This floor ties together the bottom frame of a strip winding machine and carries the welding supply that stands inside the base.

Datum: centre of the frame, level with the tops of its tubes; x across, y along.

- The frame is of steel tube, 82.55 mm square with corners rounded to 12.7 mm. It measures 471 mm in x over its long tubes and 1080 mm in y, with all tops level.
- Four legs of the same tube are welded on its corners later, flush with those outer sizes. Their weld beads need room.
- End sheets stand across the frame, with inner faces 525 mm from the centre.
- The supply weighs 18 kg (180 N). Its feet are 3 mm thick and take four M6 x 10 screws from above, at 224 x 360 mm about x -1.5, y -40.
- Four earth leads end on M6 studs on the floor.
- Indoor workshop; 30 a year.

The floor has to join four tubes and hold a box that is screwed down from above. One laser-cut plate of S235 does both: it welds to the frame, and earth studs can be welded to it.

The main area is 431 x 895 mm. Its long edges stop 20 mm short of the tubes' outer faces. The tube's flat ends 12.7 mm in, so 7 mm of flat is left for a fillet weld. At each end a tongue 286 mm wide laps 30 mm on to the cross tube, so all four sides are tied.

The corners are notched to stay 10 mm off the legs, which leaves room for the beads at their feet.

The plate is 12.7 mm thick. The supply's screws reach 10 - 3 = 7 mm into it, so four M6 threads cut straight through the plate hold them, and nobody has to reach under the machine for nuts.

The model, in CadQuery:

```python
"""Base floor. It laps the frame's long tubes and cross tubes, and is notched round the legs."""

import cadquery as cq


def mid(pair):
    return (pair[0] + pair[1]) / 2


def extent(pair):
    return pair[1] - pair[0]


PL13 = 12.7
TUBE = 82.55
BASE_X, BASE_Y = (-374, 97), (-400, 680)
BASE_MID = mid(BASE_Y)
BAY_X, BAY_Y = extent(BASE_X) - 2 * TUBE, extent(BASE_Y) - 2 * TUBE
FLOOR_T = PL13
WELDER_AT, WELDER_SIZE = (-140, 100), (200, 420, 300)  # in the base
WELDER_SCREW_D = 6

side, bay, tongue, end = extent(BASE_X) / 2 - 20, BAY_Y / 2 - 10, BAY_X / 2 - 10, BAY_Y / 2 + 30

result = (
    cq.Workplane("XY")
    .rect(2 * side, 2 * bay)
    .extrude(FLOOR_T)
    .union(cq.Workplane("XY").rect(2 * tongue, 2 * end).extrude(FLOOR_T))
    .edges("|Z")
    .fillet(5)
    .faces(">Z")
    .workplane(origin=(WELDER_AT[0] - mid(BASE_X), WELDER_AT[1] - BASE_MID, FLOOR_T))
    .rarray(WELDER_SIZE[0] + 24, WELDER_SIZE[1] - 60, 2, 2)
    .hole(WELDER_SCREW_D)
)
```
